A camera arm for a beetle is a small beam with two flanges, and this is the lower one. It holds a bending blade's root against the hinge that the blade drives. From the front post's centre, in mm, x aft and y to the far side:

- Posts of 0.5 × 0.4 pass at x 0 and 10.31, y 0; the second leans 9° forward. The rail sits on a ledge of each, 1.0 long in x.
- Two web tabs, 0.9 × 0.223, sit at x 1.9 and 7.3, y −0.31.
- The root's pair of tabs, 0.9 long and 0.5 over both, sits at (11.45, −0.95). Between them the blade's ceramic, live at 220 V, ends 0.1 above the rail; glue fills that gap.
- A 0.3 square stay passes at (−0.8, 0.05).
- The hinge plate's front is at x −2.53, y −0.6 to −0.05.
- A plate closes the arm behind the rail; its front is at x 12.2.

The rail takes half of the blade's 0.045 N, sideways over 13.1 mm, and may yield 0.05 mm at most. Ten a year are built, for dry use.

Stiffness decides the material. A strip 0.1 mm thick and 0.96 mm wide has a second moment of 0.1 × 0.96³/12 = 0.0074 mm⁴. In aluminium it yields 0.0225 × 13.1³/(3 × 70,000 × 0.0074) = 0.03 mm, slots and taper neglected. Tapered, it bends like a strip 0.9 mm wide, with 0.0061 mm⁴, and yields 0.040 mm. The front post's notch leaves 0.38 mm of width, 2.1 to 2.7 mm from the load, and adds 0.0225 × (2.7³ − 2.1³)/(3 × 70,000 × 0.00046) = 0.002 mm. That makes 0.042 mm, within the 0.05 mm allowed. Phenolic laminate would yield ten times that. Aluminium conducts, but the glue under the live ceramic insulates it: at 10 kV/mm or more, 0.1 mm of epoxy holds at least 1 kV, against 220 V. The rail is cut flat by laser and anodised black.

It narrows at the front to the width of the hinge plate. At the rear an ear reaches out to y −2.2 and surrounds the root's tabs, so the clamping moment enters through closed metal. A 0.6 mm radius eye surrounds the leaning post. The front post and the stay sit in notches open to the far edge.

The web slots have only 0.04 mm of play, because they align the arm. The post and root slots have 0.1 mm or more, filled with glue.

The model, in CadQuery:

```python
"""Bottom rail. The front post's centre is at x 1.7, y 0 here, and the rail's underside at z 0.
The variable z, 8.85, is the underside's height in the whole backpack; it only places the leaning post.

The arm's brace passes only the upper rail, so its eye is left out.
"""

from math import radians, tan
import cadquery as cq

PLY = 0.1
FILM = 0.023
BOND = 0.02  # a glue line; beside the hinge films it is sheet adhesive, tacked on the plies and cut with them
POST_W, POST_T = 0.5, 0.4
ROD_D = 0.3
PLAY = 0.1  # of a tab in its slot, filled with glue
SEAT_PLAY = 0.2  # across a hole or slot, filled with glue
CLOSE_PLAY = 2 * BOND  # of the tabs that locate the pan axis and the head
CELL_Z = 2.0
CELL_H = 3.0
DECK_Z, DECK_T = CELL_Z + CELL_H, 0.2
BOARD_Z = DECK_Z + DECK_T
TERMINAL_Y = POST_T / 2
ARM_Z, ARM_H = 10.0, 2.1  # the clear height between the rails
PAN_X = -0.7
FILM_FACE = FILM / 2 + BOND  # from a hinge film's middle to the piece bonded on it
FRAME_FRONT, FRAME_REAR = PAN_X - FILM_FACE, 13.9
WEB_Y, WEB_T = -POST_T / 2, 2 * PLY + FILM  # the web's far face bears on the posts
WEB_MID = WEB_Y - WEB_T / 2
WEB_TABS, TAB_L = (3.6, 9.0), 0.9
RAIL_NEAR, RAIL_FAR = -0.76, 0.2
RAIL_TIP_X, RAIL_TIP_NEAR, RAIL_TIP_FAR, RAIL_TAPER_X = FRAME_FRONT - PLY, -0.6, -0.05, 0.4  # the rails narrow to the front plate
ROOT_EAR_Y = -2.2
ROOT_EAR_R = 0.3
EAR_SLOT_Y, EAR_SLOT_W = -1.7, 0.3
FRONT_POST_X = 1.7
REAR_POST_X = 12.6
REAR_LEAN = 9
STAY_X = 0.9
EYE_R = 0.6
BLADE_Y = -0.95
PZT_T = 0.11
SHIM_T = 0.03
BLADE_T = 2 * PZT_T + SHIM_T
ROOT_X = 12.4
ROOT_TAB_X = (ROOT_X + FRAME_REAR) / 2
FOIL_T = 0.025
FOIL_OUT = BLADE_T / 2 + FOIL_T


def rear_post_x(z):
    """Where the leaning post's centre is at height z."""
    return REAR_POST_X - (z - BOARD_Z) * tan(radians(REAR_LEAN))


BOTTOM_RAIL_Z = ARM_Z - ARM_H / 2 - PLY
z = BOTTOM_RAIL_Z

post_x = rear_post_x(z + PLY / 2)

rail = (
    cq.Workplane("XY")
    .polyline([(RAIL_TIP_X, RAIL_TIP_NEAR), (FRAME_REAR, RAIL_NEAR), (FRAME_REAR, RAIL_FAR), (RAIL_TAPER_X, RAIL_FAR), (RAIL_TIP_X, RAIL_TIP_FAR)])
    .close()
    .extrude(PLY)
)
ear = (
    cq.Workplane("XY")
    .polyline([(ROOT_X - 0.6, WEB_MID), (ROOT_X - 0.1, ROOT_EAR_Y), (FRAME_REAR, ROOT_EAR_Y), (FRAME_REAR, WEB_MID)])
    .close()
    .extrude(PLY)
    .edges("|Z")
    .edges("<Y")
    .fillet(ROOT_EAR_R)
)
eye = cq.Workplane("XY").center(post_x, 0).circle(EYE_R).extrude(PLY)
ear_slot = (
    cq.Workplane("XY")
    .center(ROOT_TAB_X, EAR_SLOT_Y)
    .rect(TAB_L, EAR_SLOT_W)
    .extrude(PLY)
    .edges("|Z")
    .fillet(0.1)
)

flange = (
    rail.union(ear)
    .union(eye)
    .pushPoints([(post_x, 0), (FRONT_POST_X, 0)])
    .rect(POST_W + PLAY, POST_T + PLAY)
    .cutBlind(PLY)
    .pushPoints([(STAY_X, TERMINAL_Y)])
    .rect(ROD_D + PLAY, 2 * ROD_D + PLAY)
    .cutBlind(PLY)
    .pushPoints([(x, WEB_MID) for x in WEB_TABS])
    .rect(TAB_L + CLOSE_PLAY, WEB_T + CLOSE_PLAY)
    .cutBlind(PLY)
    .pushPoints([(ROOT_TAB_X, BLADE_Y)])
    .rect(TAB_L + SEAT_PLAY, 2 * (FOIL_OUT + PLY) + PLAY)
    .cutBlind(PLY)
    .cut(ear_slot)
)

result = flange
```
